Top of a home workbench that rests on a cabinet behind and two legs in front. Sizes in mm from the middle of the rear edge.

- Work area at least 1,050 x 580, covering the 1,200 x 400 cabinet and both leg plates. The owner may sand it.
- 75 kg spread over it, sag at most 4. Forearms rest on the front edge.
- Cabinet screws, M8, rise 10 above the underside: 150 and 500 either side, 40 and 360 forward.
- Leg plates, 90 square about points 540 either side and 590 forward. Each has M8 screws at the corners of a 60 square, rising 14.
- Angle brackets: 4 mm screws rising 14, at 560 either side, 140 and 260 forward.
- It is taken off for house moves.
- 30 to 65 % humidity; the cabinet swells front to back like solid wood.
- 2,000 a year.

A surface to be sanded calls for solid wood: edge-glued ash, lacquered, with the grain along the 1,204 mm length. It then swells front to back, as the cabinet does. The length covers the cabinet with 2 mm over at each end, and the 650 depth leaves 15 in front of the leg plates.

Take the front 250 mm strip alone between the legs, with its 290 N share of the load. At 20 thick it sags 5 x 290 x 1,080³ / (384 x 12,000 x 166,667), about 2.4 mm.

The M8 screws go into steel inserts, because threads in wood would not stand repeated removal. The 16 deep holes leave 4 mm above them for sanding.

The upper front edge is bevelled 14 down and 8 back, which removes the square edge under the forearms. Front corners are rounded 10, and the other edges round the top and underside are broken 1 mm. The bevel alone would leave a sharp 120° corner at its own upper edge, where the forearms rest, so that edge is rounded 3. The bevel's two ends, at the front corners, are drawn sharp; they must be broken 1 mm by sanding before the board is lacquered. The board is routed on a vacuum table: holes from below, then outline, bevel and rounding from above.

The part in OpenSCAD (millimetres):

```openscad
// Worktop.

$fn = 96;

T = 20;
WIDTH = 1200;
EDGE_BREAK = 1;
CAB_D = 400;
INNER_X = WIDTH / 2 - T;
TOP_W = 1204;
TOP_D = 650;
TOP_R = 10;
BEVEL_H = 14;
BEVEL_ANGLE = 30;
BEVEL_W = BEVEL_H * tan(BEVEL_ANGLE);
BEVEL_R = 3;  // rounds the bevel's upper edge, where the forearms rest
ROUND_L = BEVEL_R * tan((90 - BEVEL_ANGLE) / 2);  // from the sharp corner to each end of the rounding
ROUND_STEPS = 16;
STRETCHER_W = 80;
STRETCHER_Y = [-STRETCHER_W / 2, STRETCHER_W / 2 - CAB_D];
TOP_SCREW_X = [-500, -150, 150, 500];
LEG_X = 540;
LEG_Y = -590;
PLATE_PITCH = 60;
ANGLE_HOLE = 20;
ANGLE_Y = [-140, -260];
PILOT_4 = 2.8;
PILOT_DEPTH = 15;
INSERT_DEPTH = 16;
INSERT_8_HOLE = 10.5;
BOTH = [-1, 1];
EPS = 0.01;
TOP_SCREWS = [for (x = TOP_SCREW_X, y = STRETCHER_Y) [x, y]];
PLATE_SCREWS = [for (i = BOTH, j = BOTH) [i * PLATE_PITCH / 2, j * PLATE_PITCH / 2]];
PLATE_INSERTS = [for (s = BOTH, p = PLATE_SCREWS) [s * LEG_X + p[0], LEG_Y + p[1]]];
ANGLE_PILOTS = [for (s = BOTH, y = ANGLE_Y) [s * (INNER_X - ANGLE_HOLE), y]];

// board outline with rounded front corners, drawn in by inset
module outline(inset = 0) {
    hull() {
        for (s = BOTH)
            translate([s * (TOP_W / 2 - TOP_R), TOP_R - TOP_D])
                circle(r = TOP_R - inset);
        translate([inset - TOP_W / 2, -TOP_R - inset])
            square([TOP_W - 2 * inset, TOP_R]);
    }
}

module top() {
    hull() {
        linear_extrude(T)
            outline(EDGE_BREAK);
        translate([0, 0, EDGE_BREAK])
            linear_extrude(T - 2 * EDGE_BREAK)
                outline();
    }
}

module bevel() {
    round_y = BEVEL_W + ROUND_L - TOP_D;
    rounding = [
        for (i = [0 : ROUND_STEPS])
            let (a = 90 + (90 - BEVEL_ANGLE) * (1 - i / ROUND_STEPS))
                [round_y + BEVEL_R * cos(a), T - BEVEL_R + BEVEL_R * sin(a)]
    ];
    rotate([90, 0, 90])
        linear_extrude(TOP_W + 2 * EPS, center = true)
            polygon(concat(
                [[-TOP_D - EPS, T - BEVEL_H], [-TOP_D, T - BEVEL_H]],
                rounding,
                // the cutter stands clear above the board
                [[round_y, T + 1], [-TOP_D - EPS, T + 1]]
            ));
}

// blind holes from the underside
module holes(points, d, depth) {
    for (p = points)
        translate([p[0], p[1], -EPS])
            cylinder(d = d, h = depth + EPS);
}

difference() {
    top();
    bevel();

    // M8 inserts
    holes(concat(TOP_SCREWS, PLATE_INSERTS), INSERT_8_HOLE, INSERT_DEPTH);

    // angle bracket pilots
    holes(ANGLE_PILOTS, PILOT_4, PILOT_DEPTH);
}
```
